Moving wall of an acid pump: liquid inside, driving air outside. 300 a year. Heights are from its seat in the pump head.

- Moves 0.2 L in 23 mm of travel; hard stops are 27 mm apart. 26 million strokes.
- 0.4 MPa outside, at the front stop with no liquid pressure inside. 10 to 100 °C; virgin fluoropolymer only.
- Head: seat 124.2 mm across round an 84 mm boss. Valve cases reach 39.8 mm from the axis and 39 mm high.
- A split ring, bore 97 mm and 6.35 mm thick, presses the front lip from 5 mm up.
- Barrel bore: 127 mm.
- Drive plate: 84.5 mm up at mid-stroke, with a hub 39.9 mm across that enters 4 mm. Six screws on a 110 mm circle, in spacers 7 mm across and 5 mm long, pull on a split clamp, bore 97 mm and 4.76 mm thick.

The swept volume sets the diameters. At 124 mm outside and 88 mm inside, the mean diameter is 106 mm, so 8,825 mm² x 23 mm = 203 mL. This leaves 1.5 mm to the barrel and 2 mm to the boss.

It is turned from PTFE and grooved from both sides. Thin webs flex and thick ones bear air; nine folds with 1.65 mm webs are the compromise. The inner gaps add up to 14.4 mm, and the front stop closes 13.5 mm of that, so the webs back each other when the air lies on them. The gaps between the webs end in full-round roots, against fatigue. Strength at 100 °C is marginal and needs a hot life test.

Necks of 94 mm at both ends take the split rings. A bead 0.2 mm high on the lip gathers the sealing pressure.

The closed end is 13.5 mm thick, or 9.5 mm under the hub. At the front stop it stays 18.5 mm off the valve cases.

CAD program (CadQuery, mm):

```python
"""Bellows."""

import cadquery as cq

END_T = 16
HEAD_L = 56
JOINT_X = END_T + HEAD_L
FLANGE_X = 167
STROKE = 27  # from stop to stop; the sensors switch about 2 short of each
BELLOWS_D, BELLOWS_BORE, FOLDS, FOLD_WALL, FOLD_TIP = 124, 88, 9, 1.65, 2.5
OUTER_GAP, INNER_GAP = 2, 1.6  # at the front stop the webs back each other against the air; full-round roots, against fatigue
LIP_T = 5
RIM_T = 5
CROWN_T = 13.5
NECK_D, FRONT_NECK_L, ROOT_R = 94, 7.5, 0.75
BEAD_H = 0.2  # the sealing bead on the lip, drawn before the split ring presses it flat
BEAD = [(98, BEAD_H), (99, 0), (103, 0), (104, BEAD_H)]
RING_SINK = 4
DISC_T = 6
HUB_D = 40
HUB_L = 4
CLAMP_PCD = 110
SPACER_HOLE = 7.2
FOLD_PITCH = 2 * FOLD_WALL + OUTER_GAP + INNER_GAP
FOLDS_Z = LIP_T + FRONT_NECK_L
BELLOWS_X, DISC_X = JOINT_X - RING_SINK - LIP_T, FLANGE_X - STROKE / 2 - DISC_T
BELLOWS_L = DISC_X - BELLOWS_X
INNER_FOLDS = [(BELLOWS_D - 2 * FOLD_TIP, z, z + INNER_GAP) for z in (FOLDS_Z + FOLD_WALL + k * FOLD_PITCH for k in range(FOLDS))]
OUTER_FOLDS = [(BELLOWS_BORE + 2 * FOLD_TIP, z - OUTER_GAP, z) for z in (FOLDS_Z + k * FOLD_PITCH for k in range(1, FOLDS))]
NECKS = [(NECK_D, LIP_T, FOLDS_Z), (NECK_D, FOLDS_Z + FOLDS * FOLD_PITCH - OUTER_GAP, BELLOWS_L - RIM_T)]
SLOT_L = BELLOWS_D / 4


outline = [(BELLOWS_BORE, BEAD_H), *BEAD, (BELLOWS_D, BEAD_H), (BELLOWS_D, BELLOWS_L), (0, BELLOWS_L),
           (0, BELLOWS_L - CROWN_T), (BELLOWS_BORE, BELLOWS_L - CROWN_T)]
bellows = (
    cq.Workplane("XZ")
    .polyline([(d / 2, z) for d, z in outline])
    .close()
    .revolve(360, (0, 0, 0), (0, 1, 0))
)

outer_folds = (
    cq.Workplane("XZ")
    .pushPoints([((d + SLOT_L) / 2, (z0 + z1) / 2) for d, z0, z1 in OUTER_FOLDS])
    .slot2D(SLOT_L, OUTER_GAP)
    .revolve(360, (0, 0, 0), (0, 1, 0))
)
inner_folds = (
    cq.Workplane("XZ")
    .pushPoints([((d - SLOT_L) / 2, (z0 + z1) / 2) for d, z0, z1 in INNER_FOLDS])
    .slot2D(SLOT_L, INNER_GAP)
    .revolve(360, (0, 0, 0), (0, 1, 0))
)
# slot centres lie half a slot length from the fold roots
outer_folds = (
    cq.Workplane("XZ")
    .pushPoints([(d / 2 + SLOT_L / 2, (z0 + z1) / 2) for d, z0, z1 in OUTER_FOLDS])
    .slot2D(SLOT_L, OUTER_GAP)
    .revolve(360, (0, 0, 0), (0, 1, 0))
) if False else outer_folds
bellows = bellows.cut(outer_folds).cut(inner_folds)

for d, z0, z1 in NECKS:
    neck = (
        cq.Workplane("XY", origin=(0, 0, z0))
        .circle(d / 2 + SLOT_L)
        .circle(d / 2)
        .extrude(z1 - z0)
        .edges("%CIRCLE")
        .fillet(ROOT_R)
    )
    bellows = bellows.cut(neck)

bellows = (
    bellows.copyWorkplane(cq.Workplane("XY", origin=(0, 0, BELLOWS_L)))
    .circle(HUB_D / 2)
    .cutBlind(-HUB_L)
    .copyWorkplane(cq.Workplane("XY", origin=(0, 0, BELLOWS_L)))
    .polarArray(CLAMP_PCD / 2, 30, 360, 6)
    .circle(SPACER_HOLE / 2)
    .cutBlind(-RIM_T)
)

result = bellows
```
